The ring that keeps a 200 mm wafer under a polishing head is ours to design next. It rubs on the pad and wears, so we need 20 a year for new machines, plus spares.

The datum is the flat underside of the base that carries it. Eighteen M4 x 14 screws come down on a 214 mm circle and reach 8 mm below the datum. The ring also clamps a silicone membrane's flange, 207 mm across and 1 mm thick, by 0.2 mm. The membrane's wall has a fold that bulges to 205 mm between 4 and 9 mm down; its face is 15 mm down and can follow 2 mm of ring wear. The wafer is about 0.7 mm thick.

A fixed lip with a 227.5 mm bore surrounds the ring from 4 to 7 mm down, and the base may rise 1.5 mm. Further down a skirt of 254 mm surrounds it. The pad presses with 840 N and drags ring and wafer with 960 N. Slurry must get in to the wafer.

Since it rubs beside the wafer, the ring must be softer than metal, resist slurry and machine cleanly. Acetal does, and a ring turned from tube is quick to make. Its wear life has to be tested.

The bore is 201 mm, half a millimetre round the wafer. At 16 mm high the ring reaches 1 mm past the membrane, which covers the wafer's edge. At the top a recess 208 mm across and 0.8 mm deep squeezes the membrane's flange by the 0.2 mm asked. A groove of 206 mm, from 3 to 10 mm down, gives the fold room.

Outside, the neck is 226 mm, to pass the fixed lip. From 11 mm down it widens to 248 mm for more rubbing surface, and still has 2.5 mm under the lip when the base rises.

Eighteen M4 threads, 9.5 mm deep, share the 960 N drag at 53 N each. Twelve cuts straight across leave 24 slurry grooves, 4 mm wide and 2 mm deep. When they are gone, the 2 mm of allowed wear is used up.

The model, in CadQuery:

```python
"""Retaining ring."""

import cadquery as cq

PITCH = {4: 0.7}
LEAD = 0.5  # lead-in of seats and spigots

SQUEEZE = 0.1
FLOAT_D = 226
WAFER_D, RETAINER_D, RETAINER_H, MEMBRANE_T = 200, 248, 16, 1  # SEMI M1 wafer
FOLD_Z = -6.5
FOLD_GROOVE = (206, 7)


def tapped(body, d, depth, r, count):
    """Blind thread, with the tap drill three pitches deeper."""
    thread = cq.Workplane("XY").polarArray(r, 0, 360, count).circle(d / 2).extrude(-depth)
    drill = (
        cq.Workplane("XY")
        .polarArray(r, 0, 360, count)
        .circle((d - PITCH[d]) / 2)
        .extrude(-(depth + 3 * PITCH[d]))
    )
    return body.cut(thread).cut(drill)


def make_retaining_ring():
    """A wear part: it is changed when its grooves are gone."""
    bore, seat, low = WAFER_D + 1, 2 * SQUEEZE - MEMBRANE_T, -RETAINER_H
    body = (
        cq.Workplane("XZ")
        .polyline([
            (bore / 2, low),
            (RETAINER_D / 2, low),
            (RETAINER_D / 2, low + 5 - LEAD),
            (RETAINER_D / 2 - LEAD, low + 5),
            (FLOAT_D / 2, low + 5),
            (FLOAT_D / 2, -LEAD),
            (FLOAT_D / 2 - LEAD, 0),
            ((bore + 7) / 2, 0),
            ((bore + 7) / 2, seat),
            (bore / 2, seat),
        ])
        .close()
        .revolve(360, (0, 0, 0), (0, 1, 0))
    )
    body = tapped(body, 4, 9.5, 107, 18)
    body = body.cut(
        cq.Workplane("XY", origin=(0, 0, FOLD_Z - FOLD_GROOVE[1] / 2))
        .circle(FOLD_GROOVE[0] / 2)
        .extrude(FOLD_GROOVE[1])
    )
    for angle in range(0, 180, 15):  # slurry grooves
        body = body.cut(
            cq.Workplane("XY", origin=(0, 0, low))
            .slot2D(RETAINER_D + 10 + 4, 4, angle + 7.5)
            .extrude(2)
        )
    return body


result = make_retaining_ring()
```
